This hub clamps a brake disc to the tail of a rotary table's spindle, keeps it within 0.3 mm of centre, and carries the track of a lip seal that keeps coolant out of the brake. Datum: the disc face that the hub bears on.

- Above the datum: the disc, 1.5 mm, and a spacer, 2 mm, both bored 85.5 with sixteen 9 mm holes on a 99 circle.
- Then the spindle tail: an 85 H6 recess, 5.5 deep, and M8 threads, 20 deep, on the same circle.
- Below the datum: the lip of a seal for a 120 mm shaft, 44 mm down. The cover round the hub is bored 122.

Bar passes through a 77.7 mm spindle bore and must not catch. The machine table is 68 mm below the datum. Brake torque reaches 1,100 N m; speed, 11 rpm. 60 a year.

One sleeve does all three jobs. It is turned from hollow 42CrMo4 bar and nitrided to give the seal a hard track, then track, pilot and seating face are ground.

- **Track:** 120 mm outside and 47 long, so the lip runs 3 mm in from the end, past the 1.5 mm lead-in chamfer.
- **Pilot:** 84.99 mm and 8 long. It passes 3.5 mm of disc and spacer and enters the spindle by 4.5.
- **Bore:** 78 mm, just over the spindle's.
- **Screws:** sixteen M8 in 14.5 mm counterbores, 39 deep. Only 8 mm is left under the heads, so M8 x 25 screws reach 13.5 mm into the spindle. The counterbores leave 3.25 mm of wall both inside and outside.

The screws clamp the disc, so torque passes by friction: 22 kN at their circle, or 1.4 kN each.

The part in build123d (millimetres):

```python
"""Disc hub, the same way up as in the brief. z = 0 is its lower end; the datum, the disc face that it bears on, is at z = 47."""

from math import cos, dist, radians, sin
from build123d import *

def ring(circle, count, start=0):
    """Places on a bolt circle."""
    return [polar(circle / 2, start + 360 * k / count) for k in range(count)]


def polar(r, angle):
    return r * cos(radians(angle)), r * sin(radians(angle))


CLEAR = {3: 3.4, 5: 5.8, 6: 6.6, 8: 9, 10: 11, 16: 17.5}
HEAD = {6: 11, 8: 14.5, 16: 26}
CLOSE_SLIP = 0.01
TAIL_D = 120
DISC_SCREWS, HUB_BORE, HUB_L, HUB_GRIP, PILOT_D, PILOT_L = ring(99, 16), 78, 47, 8, 85, 8


def broken(*corners):
    """A turned outline of (r, z); a third number chamfers that corner."""
    points = []
    for k, (r, z, *size) in enumerate(corners):
        if not size:
            points.append((r, z))
            continue
        for near in (corners[k - 1], corners[(k + 1) % len(corners)]):
            share = size[0] / dist((r, z), near[:2])
            points.append((r + share * (near[0] - r), z + share * (near[1] - z)))
    return points


DISC_HUB = broken((TAIL_D / 2, 0, 1.5), (TAIL_D / 2, HUB_L, 1), ((PILOT_D - CLOSE_SLIP) / 2, HUB_L), ((PILOT_D - CLOSE_SLIP) / 2, HUB_L + PILOT_L, 0.5),
                  (HUB_BORE / 2, HUB_L + PILOT_L, 0.5), (HUB_BORE / 2, 0, 1))


def below(z, places=((0, 0),)):
    return [Pos(x, y, z) * Rot(180, 0, 0) for x, y in places]


def turned(outline):
    with BuildPart() as body:
        with BuildSketch(Plane.XZ):
            Polygon(*outline, align=None)
        revolve(axis=Axis.Z)
    return body.part


def counterbore(places, size, sink):
    with Locations(*places):
        CounterBoreHole(CLEAR[size] / 2, HEAD[size] / 2, sink)


with BuildPart() as hub:
    add(turned(DISC_HUB))
    counterbore(below(0, DISC_SCREWS), 8, HUB_L - HUB_GRIP)

result = hub.part
```
